800 of these are needed a year, eight to each arm of a treatment machine. Each pin lies in the 16 mm bores of two aluminium side plates, 10 mm thick and 144 mm apart inside. At six places a link swings on it by hand, on PTFE-lined bushes of 16 mm bore near both plates. At the other two, a gas spring's eye, 14 mm wide, presses at mid-length with up to 1,650 N. A Ø30 cap covers each end outside the plates and is held by a countersunk M6 screw that reaches 11 mm past it. The arm is wiped with disinfectant, and play at the pivots shows at the treatment head.

The spring places decide the strength. Between the plates' middles the span is 154 mm, so the pin bends with 1,650 × 154 / 4 = 63.5 N m, or 160 N/mm² at Ø16. Soft stainless bar would hold that with little to spare and would wear under the bushes. Hardened 420 holds it well and gives the lined bushes a hard, rust-resistant surface.

The pin is turned, hardened, then ground to 15.95 mm. Grinding comes last because hardening bends a slim pin. It is 164 mm long, exactly the width over both plates, so the caps close on pin and plate without squeezing the arm.

Each end has an M6 thread 14 mm deep. Its hole runs only a few millimetres past the plate, where the pin still bends little. Chamfers of 1 mm lead the pin through the bushes.

CAD program (CadQuery, mm):

```python
"""Pivot pin."""

import cadquery as cq

PITCH = {3: 0.5, 4: 0.7, 5: 0.8, 6: 1.0, 8: 1.25, 10: 1.5, 12: 1.75}
CORE = {3: 2.5, 4: 3.3, 5: 4.2, 6: 5.0, 8: 6.8, 10: 8.5, 12: 10.2}
RUN = 0.05  # play of a running or slip fit
CHEEK_IN = 72
CHEEK_T = 10
CHEEK_OUT = CHEEK_IN + CHEEK_T
PIN = 16


def tapped(m, depth, z):
    """Blind threads, drilled two pitches deeper."""
    d = CORE[m]
    drilled = depth + 2 * PITCH[m]
    return (
        cq.Workplane("XZ", origin=(0, 0, z))
        .polyline(
            [
                (0, 0),
                (m / 2, 0),
                (m / 2, -depth),
                (d / 2, -depth),
                (d / 2, -drilled),
                (0, -drilled - 0.3 * d),  # the drill's point
            ]
        )
        .close()
        .revolve(360, (0, 0, 0), (0, 1, 0))
    )


d = PIN

pin = (
    cq.Workplane("XY")
    .circle((d - RUN) / 2)
    .extrude(CHEEK_OUT, both=True)
    .faces("<Z or >Z")
    .edges()
    .chamfer(1)
)
thread = tapped(6, 14, CHEEK_OUT)

result = pin.cut(thread).cut(thread.mirror("XY"))
```
